The pan closes the belly and tail of a small rescue robot against dust and splashes. Five a year.

Datum: x from the centre plane, y from midway between the axles, z from the underside; mm.

- Side plates 310 apart; nose at y -297.5.
- Crossbars above: M4 at x 0, ±135; y -290, -207, 212.5.
- Skids below: M4 at x ±116; y -207, ±110.
- Battery hatch below: clear opening 206 x 254, centred at y -23. It hangs from M4 screws at x 0, ±94; y -158, 120, and pulls 125 N in a jolt.
- Contactor: M4 at x -71, -39; y 124.
- Tail closed at y 224.5 for x below -60, and at y 290.5 for x above 36. Lid screws M3 at z 91; x -140, -75, 55, 140. The lid laps the tail walls outside from z 85 and slopes inward above z 100.
- An arm swings at x ±26 behind y 218; bearing blocks beside it, x -58 to -26 and 26 to 34, need covering below.
- Panel parts (x, z): 16 mm at (128, 59), (-84, 33); 12 mm at (-130, 67), (-130, 35).

The pan must close two tails of different length and carry a hanging battery. One laser-cut blank of 2 mm 5052-H32 does this, with both tail walls folded up 99 mm on a 2 mm inside radius. Separate tail plates would add seams for dust.

The jolt gives 125 / 6 = 21 N a screw, which is little, but 2 mm of sheet holds fewer than three M4 threads. So the hatch points are 5.4 mm holes for clinch nuts, and the lid points 4.2 mm holes for M3 ones. Screws for the bars, skids and contactor pass through 4.5 mm holes.

Two flat strips run back under the bearing blocks and leave the arm's slot open. A 2 mm gap parts one from the short wall, and the other stops 7 mm short of the long wall's face, so both folds bend freely. The battery opening has 4 mm corner radii.

The pan is 309.6 mm wide, which leaves 0.2 mm of play at each side plate. At the full 310 mm any oversize would hold the plates off the crossbars.

Each tail wall ends 2 mm short of its bearing block, and these slits, 99 mm high, would let in dust and splashes if left open. Neutral-cure silicone sealant, which doesn't attack aluminium, fills them, the gaps at their feet and the play at the side plates. It goes in once blocks and side plates are on, is wiped flush, and cures before the lid is fitted, so that the lid still comes off. To take the pan out, the sealant has to be cut with a knife and later renewed.

The model, in CadQuery:

```python
"""Floor pan. z is measured from the ground, 111 below the pan's underside."""

import cadquery as cq

BOTH = (-1, 1)
CLEAR = {1.6: 1.8, 2: 2.4, 2.5: 2.9, 3: 3.4, 4: 4.5, 5: 5.5, 6: 6.6}  # ISO 273 medium
CLINCH = {3: (4.2, 6.3, 1.5), 4: (5.4, 7.9, 2)}  # shank, body, height
HALF_WIDTH, TOP, BELLY, NOSE, SLOPE = 160, 244, 111, -299, 32
SHORT_TAIL = 226
LONG_TAIL = 292
SKIN, SHEET, BEND_R = 1.5, 2, 2
PLATE, BAR = 5, 15
INNER = HALF_WIDTH - PLATE
SIDE_PLAY = 0.2  # at each side plate; sealed with silicone at assembly
FLOOR = BELLY + SHEET
RECESS_BACK = -216
SLOT_HALF = 26
CHEEK_OUT = 58
RELIEF = 2  # beside each bearing block; sealed likewise
FLANGE_OUT = 34
NOSE_BAR, MID_BAR = NOSE + SKIN + BAR / 2, RECESS_BACK + SKIN + BAR / 2
TAIL_BAR = 212.5
HEM_Z = 202
TAIL_SCREWS = [(-140, SHORT_TAIL, HEM_Z), (-75, SHORT_TAIL, HEM_Z), (55, LONG_TAIL, HEM_Z), (140, LONG_TAIL, HEM_Z)]
FLOOR_SCREW_X = 135
FLOOR_SCREWS = [(x, y) for y in (NOSE_BAR, MID_BAR, TAIL_BAR) for x in (-FLOOR_SCREW_X, 0, FLOOR_SCREW_X)]
SKID_SCREW_Y = 110
SKID_HOLES = (MID_BAR, -SKID_SCREW_Y, SKID_SCREW_Y)
PANEL_Y = SHORT_TAIL - SKIN
STOP_AT, SWITCH_AT, LAN_AT, CHARGE_AT = (128, LONG_TAIL - SKIN, 170), (-130, PANEL_Y, 178), (-84, PANEL_Y, 144), (-130, PANEL_Y, 146)
RAIL_X = 112
RAIL_T = 8
RAIL_MID = RAIL_X + RAIL_T / 2
HATCH_OPENING = (206, 254)
OPENING_AT = (0, -23)
HATCH_SCREW_X = 94
HATCH_SCREW_Y = (-158, 120)
CONTACTOR_AT = (-55, 124)
BASE_SCREW = 16


def bent(xs, tail):
    """A sheet between two x: the floor from the nose to tail, bent up into the tail wall."""
    bend = BEND_R + SHEET
    return (
        cq.Workplane("YZ", origin=(xs[0], 0, 0))
        .moveTo(front, BELLY)
        .lineTo(tail - bend, BELLY)
        .tangentArcPoint((tail, BELLY + bend), relative=False)
        .lineTo(tail, wall_top)
        .lineTo(tail - SHEET, wall_top)
        .lineTo(tail - SHEET, FLOOR + BEND_R)
        .tangentArcPoint((tail - bend, FLOOR), relative=False)
        .lineTo(front, FLOOR)
        .close()
        .extrude(xs[1] - xs[0])
    )


def floor_strip(xs, ys):
    return cq.Workplane("XY", origin=(xs[0], ys[0], BELLY)).box(xs[1] - xs[0], ys[1] - ys[0], SHEET, centered=False)


def floor_holes(spots, d):
    return cq.Workplane("XY", origin=(0, 0, BELLY)).pushPoints(spots).circle(d / 2).extrude(SHEET)


def wall_hole(at, d):
    return cq.Workplane("XZ", origin=at).circle(d / 2).extrude(SHEET)


def base_holes(at):
    return [(at[0] + s * BASE_SCREW, at[1]) for s in BOTH]


HATCH_SCREWS = [(x, y) for y in HATCH_SCREW_Y for x in (-HATCH_SCREW_X, 0, HATCH_SCREW_X)]
SKID_SCREWS = [(s * RAIL_MID, y) for s in BOTH for y in SKID_HOLES]

front, wall_top = NOSE + SKIN, TOP - SLOPE - 2

opening = (
    cq.Workplane("XY", origin=(*OPENING_AT, BELLY))
    .box(*HATCH_OPENING, SHEET, centered=(True, True, False))
    .edges("|Z")
    .fillet(4)
)

pan = (
    bent((SIDE_PLAY - INNER, -CHEEK_OUT - RELIEF), SHORT_TAIL - SKIN)
    .union(floor_strip((-CHEEK_OUT - RELIEF, FLANGE_OUT + RELIEF), (front, TAIL_BAR + BAR / 2 - 2)))
    .union(bent((FLANGE_OUT + RELIEF, INNER - SIDE_PLAY), LONG_TAIL - SKIN))
    .union(floor_strip((-CHEEK_OUT, -SLOT_HALF), (TAIL_BAR, LONG_TAIL - SKIN)))
    .union(floor_strip((SLOT_HALF, FLANGE_OUT + RELIEF), (TAIL_BAR, LONG_TAIL - SKIN - 7)))
    .cut(floor_holes(FLOOR_SCREWS + SKID_SCREWS + base_holes(CONTACTOR_AT), CLEAR[4]))
    .cut(opening)
    .cut(floor_holes(HATCH_SCREWS, CLINCH[4][0]))
)
for x, y, z in TAIL_SCREWS:
    pan = pan.cut(wall_hole((x, y - SKIN, z), CLINCH[3][0]))
for at, d in ((STOP_AT, 16.2), (LAN_AT, 16.2), (CHARGE_AT, 12.2), (SWITCH_AT, 12.2)):
    pan = pan.cut(wall_hole(at, d))

result = pan
```
